- Job: the top platform of a two-wheel classroom robot, on which pupils mount controller and driver boards.
- Datum: the plate's centre, x toward the tail.
- It stands on four hexagon posts, 4.7 mm across flats with M3 threads, at (-61.8, ±38.8) and (84, ±37) mm. Screws enter from above.
- Boards fix with M3 screws in hole patterns that differ from board to board. Their undersides carry bare solder joints.
- Motor plugs, 5.2 x 2.8 mm in section, come up from below near the centre line, ahead of or behind the middle.
- Load: 0.5 kg centred at x = 26.5 mm, plus a 30 N hand press in the middle.
- The robot turns about x = -18 mm, and everything must stay within 125 mm of that point.
- Dry rooms; 2,000 pieces a year, at low cost.

Bare solder joints rule out metal, and the many openings suit a laser, so this is 3 mm acrylic cut from sheet.

The plate is 175 x 110 mm. Chamfers at the tail bring its farthest corner to 113 mm from the turning point; square corners would reach 119 mm.

Since the board patterns vary, most fixings are slots 4 mm wide, running both along and across the plate, with 4 mm holes between them. An M3 screw passes through all of them. Two 7.5 mm holes on the centre line pass the plugs, which measure 5.9 mm across their corners.

The slots cost strength. Just behind the middle about 49 mm of width remains. A 30 N press there gives 1,080 N mm, and over 74 mm³ that is 15 MPa, or 16 MPa with the payload. Acrylic breaks near 70 MPa, but slot ends raise the stress, and a fingertip on the 11 mm strip between the middle slots is still to be tested.

The post holes are 3.4 mm. The rear pair leaves 1.8 mm to the edge, so those screws are tightened snug only.

The model, in FreeCAD:

```python
"""Upper deck."""

import math
import FreeCAD as App
import Part
from FreeCAD import Vector

SHEET = 3
DECK_LENGTH = 175
DECK_WIDTH = 110
NOSE_BULGE = 23
TAIL_WIDTH = 81
TAIL_CHAMFER = 30.5  # along the deck
M3_CLEAR = 3.4
REAR_POST = (84, 37)
PATTERN_X = -1.5
SLOT_WIDTH = 4
SHORT_SLOT = 10.5
SHORT_SLOT_X = (53, 72.5)
SHORT_SLOT_Y = 24.5
EDGE_SLOT = 14
EDGE_SLOT_AT = (53.5, 45.5)
CROSS_SLOT = 12.5
CROSS_SLOT_X = (62.5, 75.5)
CROSS_SLOT_Y = 7.5
CORNER_SLOT_AT = (67.5, 39.5)  # at the tail only
BOARD_HOLE = 4
BOARD_HOLE_X = 23.5
BOARD_HOLE_Y = (9, 19, 47)
END_HOLE = 3.5
END_HOLE_X = 81
CABLE_HOLE = 7.5
CABLE_HOLE_X = 34.5
HOOK_LONG = 20.5  # the legs of a hooked slot, centre to centre
HOOK_SHORT = 3
HOOKS = (  # corner, way of the long leg, way of the short leg
    ((4, 44), 180, 270),
    ((-13.5, 24), 270, 0),
    ((1.5, 3.5), 90, 0),
)
T_SLOTS = 5  # line-sensor slots in the robot's lower deck, not in this plate; the front posts stand in the outer two
T_PITCH = 18.5  # degrees
T_FOOT_RADIUS = 64.5
SIDES = (-1, 1)  # left, right
NOSE_RADIUS = ((DECK_WIDTH / 2) ** 2 + NOSE_BULGE**2) / (2 * NOSE_BULGE)
NOSE_CENTRE = NOSE_RADIUS - DECK_LENGTH / 2
FRONT_POST_ANGLE = math.radians(T_PITCH * (T_SLOTS - 1) / 2)
FRONT_POST = (NOSE_CENTRE - T_FOOT_RADIUS * math.cos(FRONT_POST_ANGLE), T_FOOT_RADIUS * math.sin(FRONT_POST_ANGLE))
POSTS = [(x, side * y) for x, y in (FRONT_POST, REAR_POST) for side in SIDES]


def both_sides(*points):
    return [(x, side * y) for x, y in points for side in SIDES]


def both_ends(*points):
    return both_sides(*[(PATTERN_X + end * x, y) for x, y in points for end in SIDES])


def line(start, end):
    return Part.LineSegment(start, end).toShape()


def arc(start, middle, end):
    return Part.Arc(start, middle, end).toShape()


def plate(edges):
    return Part.Face(Part.Wire(edges)).extrude(Vector(0, 0, SHEET))


def deck_outline():
    """Round nose, straight sides, chamfered tail."""
    nose, tail, side = -DECK_LENGTH / 2, DECK_LENGTH / 2, DECK_WIDTH / 2
    points = [
        Vector(nose + NOSE_BULGE, -side, 0),
        Vector(tail - TAIL_CHAMFER, -side, 0),
        Vector(tail, -TAIL_WIDTH / 2, 0),
        Vector(tail, TAIL_WIDTH / 2, 0),
        Vector(tail - TAIL_CHAMFER, side, 0),
        Vector(nose + NOSE_BULGE, side, 0),
    ]
    edges = [line(a, b) for a, b in zip(points, points[1:])]
    edges.append(arc(points[-1], Vector(nose, 0, 0), points[0]))
    return edges


def slot(x, y, length, rotation=0):
    """Slot of the given overall length, centred on x, y."""
    r = SLOT_WIDTH / 2
    h = length / 2 - r
    shape = plate([
        line(Vector(-h, -r, 0), Vector(h, -r, 0)),
        arc(Vector(h, -r, 0), Vector(h + r, 0, 0), Vector(h, r, 0)),
        line(Vector(h, r, 0), Vector(-h, r, 0)),
        arc(Vector(-h, r, 0), Vector(-h - r, 0, 0), Vector(-h, -r, 0)),
    ])
    shape.Placement = App.Placement(Vector(x, y, 0), App.Rotation(Vector(0, 0, 1), rotation))
    return shape


def hook(corner, long_way, short_way):
    """L-shaped slot with round ends and a round outer corner."""
    r = SLOT_WIDTH / 2
    a, b = math.radians(long_way), math.radians(short_way)

    def at(u, v):  # u along the long leg, v along the short leg
        return Vector(corner[0] + u * math.cos(a) + v * math.cos(b),
                      corner[1] + u * math.sin(a) + v * math.sin(b), 0)

    d = r / math.sqrt(2)
    return plate([
        line(at(r, r), at(HOOK_LONG, r)),
        arc(at(HOOK_LONG, r), at(HOOK_LONG + r, 0), at(HOOK_LONG, -r)),
        line(at(HOOK_LONG, -r), at(0, -r)),
        arc(at(0, -r), at(-d, -d), at(-r, 0)),
        line(at(-r, 0), at(-r, HOOK_SHORT)),
        arc(at(-r, HOOK_SHORT), at(0, HOOK_SHORT + r), at(r, HOOK_SHORT)),
        line(at(r, HOOK_SHORT), at(r, r)),
    ])


def hole(x, y, diameter):
    return Part.makeCylinder(diameter / 2, SHEET + 2, Vector(x, y, -1))


deck = plate(deck_outline())

cutters = []
for x, y in both_ends(*[(x, SHORT_SLOT_Y) for x in SHORT_SLOT_X]) + both_sides(CORNER_SLOT_AT):
    cutters.append(slot(x, y, SHORT_SLOT))
for x, y in both_ends(EDGE_SLOT_AT):
    cutters.append(slot(x, y, EDGE_SLOT))
for x, y in both_ends(*[(x, CROSS_SLOT_Y) for x in CROSS_SLOT_X]):
    cutters.append(slot(x, y, CROSS_SLOT, rotation=90))

# hooked slots
for corner, long_way, short_way in HOOKS:
    hooked = hook(corner, long_way, short_way)
    cutters += [hooked, hooked.mirror(Vector(0, 0, 0), Vector(0, 1, 0))]

for x, y in both_ends(*[(BOARD_HOLE_X, y) for y in BOARD_HOLE_Y]):
    cutters.append(hole(x, y, BOARD_HOLE))
for end in SIDES:
    cutters.append(hole(PATTERN_X + end * END_HOLE_X, 0, END_HOLE))
    cutters.append(hole(PATTERN_X + end * CABLE_HOLE_X, 0, CABLE_HOLE))
for x, y in POSTS:
    cutters.append(hole(x, y, M3_CLEAR))

result = deck.cut(cutters)
Part.show(result)
```
